At the back of a welding robot's arm a wire feeder of 12 kg has to be carried to one side of the arm's own seat. The seat is an upright milled face, from 22 mm left to 32 mm right of the arm's mid-plane and from 10 to 84 mm above the elbow axis, with two M6 threads 8 mm right of the mid-plane at heights 30 and 70. A second, upper plate for the feeder is fixed to this part by two M5 screws, 40 and 90 mm left at height 73. The feeder's lower bracket takes one M8 screw, 52 mm left at height 53. The feeder's weight is centred about 95 mm to the left of the M6 screws, and acts in any direction as the arm swings, among welding spatter. Yearly need: 400.

The worst case is the arm pointing straight up or down, when the feeder's 118 N pulls square to the plate. At the line of the M6 screws this gives 118 x 95 = 11,200 N mm. A plate 4 mm thick and 90 mm high, less two 6.6 mm holes, has 76.8 x 4² / 6 = 205 mm³, so the stress is 55 MPa. S235 leaves a factor of four for the arm's acceleration, and thicker plate would only add mass at the elbow.

A flat shape is enough, so it is laser-cut, tumbled and painted, with no bends. It measures 130 x 90 mm and reaches from the seat to 104 mm left, past the outer M5 screw. Its lower left corner is cut back by 12 mm.

All five holes are plain clearance holes: two of 6.6 mm, two of 5.5 mm and one of 9 mm. The threads are in the neighbours, so this plate needs no tapping.

CAD program (build123d, mm):

```python
"""Rear plate, drawn lying flat and seen from behind the arm: x runs right from the mid-plane, y up from the elbow axis, z back from the seat.

The screws' points are given as (back from the elbow axis, right, up); the seat lies 100 back.
"""

import math
from collections import namedtuple
from build123d import *

REAR = (1, 0, 0)
ORIGIN = (0, 0, 0)
CUT = Mode.SUBTRACT
PITCH = {3: 0.5, 4: 0.7, 5: 0.8, 6: 1, 8: 1.25, 10: 1.5, 12: 1.75, 14: 1.5, 16: 1.5}  # coarse threads, but fine ones for M14 and M16
CLEAR = {3: 3.4, 4: 4.5, 5: 5.5, 6: 6.6, 8: 9, 10: 11, 12: 13.5}  # ISO 273, medium
WASHERS = {5: (5.3, 10, 1), 8: (8.4, 16, 1.6), 12: (13, 24, 2.5)}  # ISO 7089: bore, outside, thickness


def plane(at, up, spin=0):
    """A work plane at a point, turned by spin about its normal."""
    across = Vector(0, 1, 0) if abs(up[0]) == 1 else Vector(1, 0, 0) - Vector(up) * up[0]
    return Plane(at, across.rotate(Axis(ORIGIN, up), spin), up)


def place(at, up, spin=0):
    return plane(at, up, spin).location


def along(at, way, distance):
    return tuple(Vector(at) + Vector(way) * distance)


Cut = namedtuple("Cut", "kind name shape at depth above islands twist", defaults=(0, 0, (), False))


class Bolts(namedtuple("Bolts", "size length grip up at")):
    """A screwed joint: the heads bear at these points, and the thread begins one grip below."""

    def holes(self, name, above=0):
        return Cut("drill", name, CLEAR[self.size], self.at, self.grip + 1, above)

    def taps(self, name):
        return Cut("tap", name, self.size, self.mouths(), math.ceil(self.length - self.grip + 2 * PITCH[self.size]))

    def mouths(self):
        return [along(p, self.up, -self.grip) for p in self.at]

    def washer_seats(self):
        return [along(p, self.up, -WASHERS[self.size][2]) for p in self.at]

    def places(self, frame=Location()):
        return [frame * place(p, self.up) for p in self.at]


OUTRIGGER, REAR_PLATE = 100, 4
REAR_OUTLINE = [(-92, -5, 6), (26, -5, 6), (26, 85, 6), (-104, 85, 6), (-104, 57, 6), (-92, 30, 6)]
FEEDER_HOLES = [(-52, 53)]
FEEDER_BOLTS = Bolts(5, 8, REAR_PLATE, REAR, [(OUTRIGGER + REAR_PLATE, y, 73) for y in (-40, -90)])
REAR_BOLTS = Bolts(6, 16, REAR_PLATE, REAR, [(OUTRIGGER + REAR_PLATE, 8, z) for z in (30, 70)])


def sketch(shape, on=Plane.XY):
    """A circle of that diameter, or an outline with its corners rounded."""
    if not isinstance(shape, list):
        return Face(Wire.make_circle(shape / 2, on))
    points, corners = [on.from_local_coords(c[:2]) for c in shape], []
    for before, here, after, corner in zip(points[-1:] + points, points, points[1:] + points, shape):
        if len(corner) < 3 or not corner[2]:
            corners.append([here])
            continue
        a, b = (before - here).normalized(), (after - here).normalized()
        half = math.radians(a.get_angle(b)) / 2
        leg, bulge = corner[2] / math.tan(half), corner[2] / math.sin(half) - corner[2]
        corners.append([here + a * leg, here + (a + b).normalized() * bulge, here + b * leg])
    edges = []
    for corner, following in zip(corners, corners[1:] + corners):
        edges += [Edge.make_three_point_arc(*corner)] if len(corner) == 3 else []
        edges.append(Edge.make_line(corner[-1], following[0]))
    return Face(Wire(edges))


with BuildPart() as plate:
    with BuildSketch():
        add(sketch(REAR_OUTLINE))
        with Locations([p[1:] for p in REAR_BOLTS.at]):
            Circle(CLEAR[6] / 2, mode=CUT)
        with Locations(FEEDER_HOLES):
            Circle(CLEAR[8] / 2, mode=CUT)
        with Locations([p[1:] for p in FEEDER_BOLTS.at]):
            Circle(CLEAR[FEEDER_BOLTS.size] / 2, mode=CUT)
    extrude(amount=REAR_PLATE)

result = plate.part
```
